Two pivots in a hand-tightened vacuum clamp need a permanent pin, and the same pin should serve both.

- Both pivots have 4 mm holes, through a pack 16.5 mm thick at the hinge and 16.3 mm at the other.
- At the hinge, four aluminium leaves, 3.6 to 3.9 mm thick, interleave, with 0.5 mm between them.
- At the other pivot, a steel eye 5 mm thick turns between two aluminium cheeks, each about 5 mm thick, with a slot of 5.9 mm between them.
- Everything must still swing freely by hand after fitting.
- The worst pull across the pin is about 2,000 N, at a strong hand's torque; in normal use it is half that.
- It may stand out at most 2.5 mm from either face of the pack.
- It lives in room air, is wiped with alcohol, and is baked at 150 °C.
- Yearly need: 100,000.

A pin that must hold for good yet leave the joint loose suits a semi-tubular rivet. Only its thin tail is deformed, so the shank doesn't swell in the hole. I cold head it from 304 wire, which is ductile enough to roll and has no plating to flake.

The shank is 3.9 mm, for 0.1 mm of play in the holes. The domed head is 7 mm across and 1.8 mm high. A 2.7 mm hollow, which once set still runs 2 mm below the pack's face plus its point, leaves a 0.6 mm wall, which rolls out to 6 mm across and stands about 0.8 mm proud. The hollow ends above the eye's shear planes, so those cut solid metal.

With two planes, 2,000 / (2 × 11.9) gives 84 MPa in shear. Bending across the eye is the tight case. I estimate about 420 MPa against 450 MPa or more for drawn wire, so that needs a test.

The part in OpenSCAD (millimetres):

```openscad
// Rivet. As set: the head bears on z = 0, the tail is rolled over at z = THICK.

$fn = 96;

THICK = 16.5;
HOLE_D = 4;
SHANK_D = HOLE_D - 0.1;
HOLLOW_D = 2.7;
ROLL_D = 6;
HEAD_D = 7;  // domed head underneath
HEAD_H = 1.8;
HEAD_RIM = 0.4;
HOLLOW_DEPTH = 2;
HOLLOW_POINT = 0.7;

dome_h = HEAD_H - HEAD_RIM;
dome_r = (pow(HEAD_D / 2, 2) + pow(dome_h, 2)) / (2 * dome_h);
roll_r = (ROLL_D - HOLLOW_D) / 4;

// Points on an arc about c, from angle a0 to a1
function arc(c, r, a0, a1, n) =
    [for (i = [0:n]) let (a = a0 + (a1 - a0) * i / n) c + r * [cos(a), sin(a)]];

rotate_extrude()
    polygon(concat(
        arc([0, dome_r - HEAD_H], dome_r, -90, asin(HEAD_D / 2 / dome_r) - 90, 24),
        [
            [HEAD_D / 2, 0],
            [SHANK_D / 2, 0],
            [SHANK_D / 2, THICK]
        ],
        arc([HOLLOW_D / 2 + roll_r, THICK], roll_r, 0, 180, 48),
        [
            [HOLLOW_D / 2, THICK - HOLLOW_DEPTH],
            [0, THICK - HOLLOW_DEPTH - HOLLOW_POINT]
        ]
    ));
```
